When the battery is flat, an attendant pulls a knob at the rear of the cart pusher to free its parking brake. We need the link from knob to brake lever.

All distances run rearward from the lever's clevis pin, with the knob in. The clevis has an M10 thread from 20 to 40 mm, and a 5 mm lock nut goes behind it. A fixed guide with a 10.4 mm hole lies from 85 to 90 mm. A set-screw collar with a 10 mm bore sits behind it. The outer panel crosses the rod's axis at 392.5 mm, with a 12 mm hole, and leans 12° with its top rearward. The knob has an M10 insert, 17 mm deep, and its face, 23 mm across, needs at least 15 mm of finger room to the panel.

Travel is 40 mm, straight. Allow for 300 N by hand, pull or push. The outer end is in the rain. 600 a year.

Everything on this line fits 10 mm, so a plain round bar does the whole job: cut to length, chamfered 0.5 mm and threaded M10 at both ends. It slides through its guide and sticks out into the rain. Paint would wear off there, so I choose stainless 304 and leave it bare.

The rod starts 25 mm behind the clevis pin, which gives 15 mm of thread in the clevis. The lock nut takes 5 mm more and needs room to be run back, so this end is threaded for 25 mm, and the knob's end for 15 mm. At 401 mm long it enters the knob's insert by 15 mm and leaves 18.5 mm between knob and panel on the axis, and 16 mm at the upper edge of the knob's face, where the panel leans toward it.

A pull of 300 N on the thread's 58 mm² is only 5 MPa. Pushing is the harder case. With the knob out, 376 mm stand free behind the guide, and the rod would buckle at about 1,650 N. The collar clamps anywhere on the plain bar, so no shoulder or groove is needed.

The part in FreeCAD (millimetres):

```python
"""Brake rod. Threaded at both ends. Origin: its front end, 25 mm behind the clevis pin; z points rearward.
The Y values below are the machine's, counted forward from the drive axle."""

import FreeCAD as App
import Part
from FreeCAD import Vector

STAGE_1 = (1.25, 14, 70)
STAGE_2 = (1.5, 14, 84)
COUNTER_Y = -STAGE_2[0] * (STAGE_2[1] + STAGE_2[2]) / 2
MOTOR_Y = COUNTER_Y - STAGE_1[0] * (STAGE_1[1] + STAGE_1[2]) / 2
KNOB_Y = -532
ROD_D = 10
ROD_TRAVEL = 40
CLEVIS_Y = MOTOR_Y + ROD_TRAVEL / 2
CLEVIS_L = 40
ROD_THREAD = 15
ROD_FRONT = CLEVIS_Y - CLEVIS_L + ROD_THREAD
ROD_L = ROD_FRONT - KNOB_Y

rod = Part.makeCylinder(ROD_D / 2, ROD_L)
rod = rod.makeChamfer(0.5, [e for e in rod.Edges if isinstance(e.Curve, Part.Circle)])

result = rod
Part.show(result)
```
